- Joins a swing arm to its upright hinge shaft. The arm holds up the side table of a panel saw and follows it as it slides.
- Datum: the hinge axis.
- Two 6204 bearings, 47 mm in diameter, sit on the axis in plates 20 mm thick. The plates' outer faces are 215 mm apart. This part holds both plates.
- The arm's steel side, also 215 mm high, lies 75 mm from the axis. Its top and bottom edges are bent to an outside radius of 5 mm, which leaves 205 mm flat.
- Load: 500 N down, 1363 mm out along the arm, which is 680 N m about a line square to the arm's side.
- Room: the fixed hinge blocks leave 219 mm of height. A cabinet wall stands 74 mm from the axis, and the arm swings about 117°.
- Painted machine, indoors, in wood dust. 600 a year.

The hub must carry a twisting moment from the arm's side to two bearings, so it should form a closed box with their plates. One strip bent into a U gives the two sides and the back, and the plates close top and bottom. The open ends of the U are welded to the arm along the 205 mm where its side is flat.

It is made of steel strip, 3 mm thick and slit to 215 mm, wrapped round a former with two bends. Only the length has to be cut, and there is no seam at the back. Mild steel bends and welds easily, and the hub is powder coated afterwards.

The U is 64 mm wide outside and 58 mm inside, which leaves 5.5 mm of plate on each side of a bearing. As a box of about 61 x 195 mm it sees 680 N m / (2 x 61 x 195 x 3 mm³), or 10 MPa in shear.

The back lies 32 mm behind the axis. Its rounded corners swing at a radius of 43 mm, well clear of the wall.

The part in build123d (millimetres):

```python
"""Arm hub. The hinge axis is at x = y = 0, x runs along the arm, and z is the height above the floor."""

import math
from functools import cache
from build123d import *

ARM_OFFSET = -98
ARM_Z = (201, 416)
ARM_W = 46
HUB_W = 64
HUB_T = 3
ARM_FACE = ARM_OFFSET + ARM_W / 2
X, Y, Z = Vector(1, 0, 0), Vector(0, 1, 0), Vector(0, 0, 1)
AXES = {"x": X, "y": Y, "z": Z}
ADD = Mode.ADD


def across(axis, at):
    return {"x": Plane.YZ.offset(at), "y": Plane.XZ.offset(-at), "z": Plane.XY.offset(at)}[axis]


def pull(sketch, axis, start, end, mode):
    extrude(sketch.sketch, amount=end - start, dir=AXES[axis], mode=mode)


def outline(corners):
    """A face from corners (u, v), or (u, v, radius) where they are rounded."""
    if sum(a[0] * b[1] - b[0] * a[1] for a, b in zip(corners, [*corners[1:], corners[0]])) < 0:
        corners = corners[::-1]
    points, turns = [Vector(*c[:2]) for c in corners], []
    for k, corner in enumerate(corners):
        here = points[k]
        if len(corner) == 2 or not corner[2]:
            turns.append([here])
            continue
        back, ahead = (points[k - 1] - here).normalized(), (points[(k + 1) % len(points)] - here).normalized()
        half = math.acos(back.dot(ahead)) / 2
        reach, rise = corner[2] / math.tan(half), corner[2] / math.sin(half) - corner[2]
        turns.append([here + back * reach, here + (back + ahead).normalized() * rise, here + ahead * reach])
    edges = []
    for turn, following in zip(turns, [*turns[1:], turns[0]]):
        if len(turn) == 3:
            edges.append(Edge.make_three_point_arc(*turn))
        if (turn[-1] - following[0]).length > 1e-6:
            edges.append(Edge.make_line(turn[-1], following[0]))
    return Face(Wire(edges))


def both_halves(corners):
    return [*corners, *((-u, *rest) for u, *rest in corners[::-1])]


def prism(axis, corners, start, end, mode=ADD):
    face = outline(corners)
    with BuildSketch(across(axis, start)) as sketch:
        add(face)
    pull(sketch, axis, start, end, mode)


def folded(axis, line, t, start, end, mode=ADD):
    """Sheet bent along a line, with its thickness to the left and an inside radius of one thickness."""
    ways = [(Vector(*b) - Vector(*a)).normalized() for a, b in zip(line, line[1:])]
    near, far = [], []
    for point, a, b in zip(line, [ways[0], *ways], [*ways, ways[-1]]):
        shift, bend = Z.cross(a + b) * (t / (1 + a.dot(b))), a.cross(b).Z
        radii = (0, 0) if abs(bend) < 1e-9 else (2 * t, t) if bend > 0 else (t, 2 * t)
        near.append((*point, radii[0]))
        far.append((point[0] + shift.X, point[1] + shift.Y, radii[1]))
    prism(axis, near + far[::-1], start, end, mode)


@cache
def make_arm_hub():
    with BuildPart() as p:
        folded("z", both_halves([(HUB_W / 2, ARM_FACE), (HUB_W / 2, HUB_W / 2)]), HUB_T, *ARM_Z)
    return p.part


result = make_arm_hub()
```
